Left wall of a lift-out frame that holds four gel cassettes in buffer at 4 to 45 °C. Datum: the wall's outer face, its lower edge, and the tank's middle (y = 0, back positive).
- Cassettes: 12 mm thick, swelling to 12.8; centred at y = -27.75, -12.75, 2.25 and 17.25; side edges 4 mm inside the outer face; feet 3 mm up.
- End plates, 3 mm thick, side edges flush with the outer face, corners rising to 118 mm, screw on at y = -39.5 and 29: M3, 6 mm inside, 31 and 85 mm up, 5 mm deep.
- Tank ledge: 107 mm up, starting 10 mm out at y = 6 and 16 mm out at y = -33.
- Contact plug: M4 stud 6 mm long, 10 mm out, y = 6, seat 118 mm up, stud kept dry. A 1.2 mm sleeved wire reaches it from the front plate, 105 mm up.
- Tank notch: 15.4 mm out, y = -23, roof 115.3 mm up. Hold there against 12.5 N lift; release by thumb.
- Mark front plus, back minus.
- 2,000 yearly.

Slots, supports and a spring in one piece call for a moulding. Rigid PVC stands the buffer and can be drilled and tapped afterwards.

A 3.5 mm web carries 2 mm ribs that form 13 mm slots, flared at the top. The plug's ear rests on the ledge. The front lug reaches 19 mm out, because the ledge starts further out there. The stud's hole is blind, drilled 8.4 mm into an 11 mm ear, so no buffer comes up from below.

The catch is a leaf 45 mm long, 7 mm high and 2.5 mm thick. Its tooth sits 25 mm from the root: 12.5 N x 25 mm / 20.4 mm³ = 15 MPa. Pressing the thumb pad 5 mm strains the root by about 1%, and a peg then meets the front plate's corner.

A 1.1 mm groove grips the wire's sleeve. Sunk plus and minus signs come straight from the mould.

The model, in FreeCAD:

```python
"""Left cheek."""

import FreeCAD as App
import Part
from FreeCAD import Vector
from math import cos, radians, tan

WALL, DRAFT = 3, 1
LEDGE_Z = 117
GUIDE_PLAY = 0.4
RAMP = 30
KEEPER_Y = -23
KEEPER_Z = 125.3
PLUG_X, PLUG_Y = 71, 6
MODULE_Z, MODULE_L, MODULE_H, FRONT_Y = 10, 122, 111, -42.5
CHEEK_W, CHEEK_T, WEB_T, RIB_T, FINE_DRAFT = 68.5, 11.5, 3.5, 2, 0.5
EAR_L, EAR_W, EAR_H, LUG_L, LUG_W, LUG_Y = 15, 8, 11, 19, 10, -33
CATCH_L, CATCH_T, CATCH_BITE, CATCH_PLAY, CATCH_STROKE, TOOTH_W, THUMB_PAD = 45, 2.5, 1.5, 0.3, 5, 8, 11
SIGN_L, SIGN_W, SIGN_Z, SIGN_DEPTH = 9, 1.5, 97, 0.5
FIXING_D = 4
FIXING_PITCH = 0.7
CARRIER_T = 3
SCREW_X = 55
SCREW_ZS = (31, 85)
SCREW_D = 3
TRACK_Z = 5
TRACK_PITCH = 25
TRACK_RUNS = 5
WIRE_BEND = 2
GROOVE_W = 1.1
GROOVE_DEPTH = 2
RISER_Y = 13
EAR_DRILLED, EAR_TAPPED = 8.4, 7.2
BACK_Y = FRONT_Y + CHEEK_W + 2 * CARRIER_T
MODULE_Y = (FRONT_Y + BACK_Y) / 2
TRACK_TOP = TRACK_Z + (TRACK_RUNS - 1) * TRACK_PITCH
SEAT = LEDGE_Z - MODULE_Z
EAR_TOP = SEAT + EAR_H
PLUG_REACH = PLUG_X - MODULE_L / 2
CATCH_ROOT = PLUG_Y - EAR_W / 2
CASSETTES, SLOT_PITCH = 4, 15
SLOT_YS = [MODULE_Y + (i - (CASSETTES - 1) / 2) * SLOT_PITCH for i in range(CASSETTES)]
RAIL_T = (CHEEK_W - CASSETTES * SLOT_PITCH + RIB_T) / 2


def rectangle(y, z, width, height):
    """Corners (y, z) of a rectangle from its low corner, counterclockwise seen from +x."""
    return [(y, z), (y + width, z), (y + width, z + height), (y, z + height)]


def drafted(points, height, angle):
    """A prism along x that narrows from its outline at x = 0, with sharp corners."""
    inset = abs(height) * tan(radians(angle))
    base = [Vector(0, y, z) for y, z in points]
    top = []
    for before, here, after in zip(base[-1:] + base[:-1], base, base[1:] + base[:1]):
        m = Vector(1, 0, 0).cross((here - before).normalize())
        n = Vector(1, 0, 0).cross((after - here).normalize())
        top.append(here + (m + n) * (inset / (1 + m.dot(n))) + Vector(height, 0, 0))
    sides = [[base[i - 1], base[i], top[i], top[i - 1]] for i in range(len(base))]
    faces = [Part.Face(Part.makePolygon(loop + loop[:1])) for loop in [base, top] + sides]
    return Part.makeSolid(Part.makeShell(faces))


def catch_leaf():
    """A leaf that runs forward from the ear's end to a thumb pad"""
    corner = Vector(EAR_L - CATCH_T, CATCH_ROOT - CATCH_L, MODULE_H)
    leaf = Part.makeBox(CATCH_T, CATCH_L + 1, EAR_TOP - MODULE_H, corner)
    leaf = leaf.fuse(Part.makeBox(CATCH_T, THUMB_PAD, THUMB_PAD, corner)).removeSplitter()
    edges = [e for e in leaf.Edges
             if e.BoundBox.XLength > CATCH_T / 2 and e.CenterOfMass.y < corner.y + THUMB_PAD + 1]
    return leaf.makeFillet(1.5, edges)


def ear_core():
    """The hollow in the ear's root"""
    length = WEB_T + PLUG_REACH - FIXING_D
    # The rounded outline lies 1 mm around this rectangle
    points = [Vector(-WEB_T, y, z) for y, z in rectangle(PLUG_Y - 0.5, SEAT + EAR_H / 2 - 1.75, 1, 3.5)]
    middle = Part.Face(Part.makePolygon(points + points[:1]))
    root = middle.makeOffset2D(1).OuterWire
    end = middle.makeOffset2D(1 - length * tan(radians(DRAFT))).OuterWire
    return Part.makeLoft([root, end.translated(Vector(length, 0, 0))], True, True)


def cheek_recesses():
    """A groove that grips the riser's sleeve, a plus beside the anode and a minus beside the cathode"""
    start = MODULE_Y - CHEEK_W / 2
    bend = Vector(0, RISER_Y - WIRE_BEND, TRACK_TOP + WIRE_BEND)
    inner, outer = WIRE_BEND - GROOVE_W / 2, WIRE_BEND + GROOVE_W / 2

    def arc(radius):
        middle = radius * cos(radians(45))
        return Part.Arc(bend + Vector(0, 0, -radius), bend + Vector(0, middle, -middle),
                        bend + Vector(0, radius, 0)).toShape()

    riser = Part.makePolygon([
        Vector(0, bend.y + outer, bend.z), Vector(0, bend.y + outer, EAR_TOP),
        Vector(0, bend.y + inner, EAR_TOP), Vector(0, bend.y + inner, bend.z)])
    run = Part.makePolygon([
        Vector(0, bend.y, bend.z - inner), Vector(0, start, bend.z - inner),
        Vector(0, start, bend.z - outer), Vector(0, bend.y, bend.z - outer)])
    outline = Part.Wire([arc(outer)] + riser.Edges + [arc(inner)] + run.Edges)
    groove = Part.Face(outline).extrude(Vector(-GROOVE_DEPTH, 0, 0))

    plus, minus = [MODULE_Y + way * (CHEEK_W / 2 - SIGN_L) for way in (-1, 1)]
    signs = [Part.makeBox(SIGN_DEPTH, width, height, Vector(-SIGN_DEPTH, y - width / 2, SIGN_Z - height / 2))
             for y, width, height in ((plus, SIGN_L, SIGN_W), (minus, SIGN_L, SIGN_W), (plus, SIGN_W, SIGN_L))]
    return [groove] + signs


def cheek_moulding():
    """The cheek before it is mirrored to the left. Its outer face lies at x = 0, the tank's middle at y = 0."""
    front, back = MODULE_Y - CHEEK_W / 2, MODULE_Y + CHEEK_W / 2
    half = (SLOT_PITCH - RIB_T) / 2
    flank = [(half, WALL), (half, MODULE_H - 3), (half + 0.5, MODULE_H)]
    ribs = [(front, 0), (back, 0), (back, MODULE_H)]
    for slot_y in reversed(SLOT_YS):
        ribs += [(slot_y + y, z) for y, z in reversed(flank)]
        ribs += [(slot_y - y, z) for y, z in flank]
    ribs.append((front, MODULE_H))
    web = [(front, 0), (back, 0), (back, MODULE_H),
           (RISER_Y + WALL, MODULE_H), (RISER_Y + WALL, EAR_TOP),
           (CATCH_ROOT, EAR_TOP), (CATCH_ROOT, MODULE_H), (front, MODULE_H)]
    # The ear, which takes the plug, and a lug rest on the tank's ledge
    grow = PLUG_REACH * tan(radians(FINE_DRAFT))
    ear = rectangle(PLUG_Y - EAR_W / 2 - grow, SEAT - grow, EAR_W + 2 * grow, EAR_H + 2 * grow)
    lug = rectangle(LUG_Y - LUG_W / 2, SEAT - EAR_L * tan(radians(FINE_DRAFT)), LUG_W, WALL)
    body, *others = [drafted(outline, depth, FINE_DRAFT)
                     for outline, depth in ((web, -WEB_T), (ribs, -CHEEK_T), (ear, EAR_L), (lug, LUG_L))]
    body = body.multiFuse(others).removeSplitter()
    body = body.cut([ear_core()] + cheek_recesses())

    # The catch's tooth snaps into the tank's keeper, so that the lid cannot lift the module
    tip, top = GUIDE_PLAY + CATCH_BITE, KEEPER_Z - CATCH_PLAY - MODULE_Z - MODULE_H
    profile = [Vector(EAR_L + x, KEEPER_Y - TOOTH_W / 2, MODULE_H + z)
               for x, z in ((0, 0), (tip, tip / tan(radians(RAMP))), (tip, top), (0, top), (0, 0))]
    tooth = Part.Face(Part.makePolygon(profile)).extrude(Vector(0, TOOTH_W, 0))
    # A peg behind the thumb pad meets the carrier's corner before the leaf is overbent
    peg = drafted(rectangle(CATCH_ROOT - CATCH_L, EAR_TOP - 2 * CATCH_T, CATCH_T, 2 * CATCH_T),
                  CATCH_STROKE + CATCH_T - EAR_L, FINE_DRAFT)
    peg = peg.translated(Vector(EAR_L - CATCH_T, 0, 0))
    return body.multiFuse([catch_leaf(), tooth, peg]).removeSplitter()


holes = [Part.makeCylinder(SCREW_D / 2, 2 * RAIL_T,
                           Vector(SCREW_X - MODULE_L / 2, MODULE_Y + way * CHEEK_W / 2 - RAIL_T, z),
                           Vector(0, 1, 0))
         for way in (-1, 1) for z in SCREW_ZS]

# The plug's hole is blind, so that no buffer reaches its stud
mouth = Vector(PLUG_REACH, PLUG_Y, EAR_TOP)
down = Vector(0, 0, -1)
drill_r = (FIXING_D - FIXING_PITCH) / 2
drilled = Part.makeCylinder(drill_r, EAR_DRILLED, mouth, down)
point = Part.makeCone(drill_r, 0, drill_r / tan(radians(59)), mouth + down * EAR_DRILLED, down)
tapped = Part.makeCylinder(FIXING_D / 2, 2 * EAR_TAPPED, mouth - down * EAR_TAPPED, down)
plug_hole = drilled.multiFuse([point, tapped]).removeSplitter()

cheek = cheek_moulding().cut(holes + [plug_hole]).removeSplitter()

result = cheek.mirror(Vector(0, 0, 0), Vector(1, 0, 0))
Part.show(result)
```
